In the lift drive of a transfer cart, a bevel gearbox turns the shaft from the motor into two line shafts. It needs a seat in the frame, between two upright steel webs whose facing sides are 818 mm apart. The gearbox stands midway between them. Its foot measures 150 mm along that span and 100 across, with four M10 screws on 126 x 76 that reach 13 mm below the foot. The foot's underside lies 55 mm below the shafts. On one side, an electrical panel stands 67 mm from the shaft line. The gearbox weighs about 6 kg, and up to 40 N m passes through its shafts, which must stay in line well enough for jaw couplings. The yearly need is 40.

The load is small; what matters is that the gearbox doesn't tilt. A strip of 12 mm S355 plate, 818 x 110 mm and welded to both webs, is enough. The weight makes it sag by 59 N x 818³ / (192 EI) = 0.05 mm. A torque of 40 N m at the middle tilts it by ML / (16 EI) = 0.6 mrad in bending, or by TL / (4 GJ) = 1.7 mrad in twist, which a jaw coupling doesn't notice.

The strip is 110 wide, so it carries the whole 100 mm foot and stays 12 mm away from the panel. Four M10 threads go straight into the plate, with 12 mm of engagement, so nobody has to hold nuts underneath. The laser cuts the outline, and the threads are drilled and tapped after.

The model, in CadQuery:

```python
"""Box bed."""

import cadquery as cq

CROSS_X = 415
WEB = 12
BAR_T = 12
BAR_Y = 767
JACK_Y = 650
WORM_OFFSET = 56
SHAFT_Y = JACK_Y + WORM_OFFSET
BOX_FEET = [(x, y) for x in (-63, 63) for y in (-38, 38)]


bed = (
    cq.Workplane("XY")
    .rect(2 * CROSS_X - WEB, 2 * (BAR_Y - BAR_T / 2 - SHAFT_Y))
    .pushPoints(BOX_FEET)
    .circle(10 / 2)
    .extrude(WEB)
)

result = bed
```
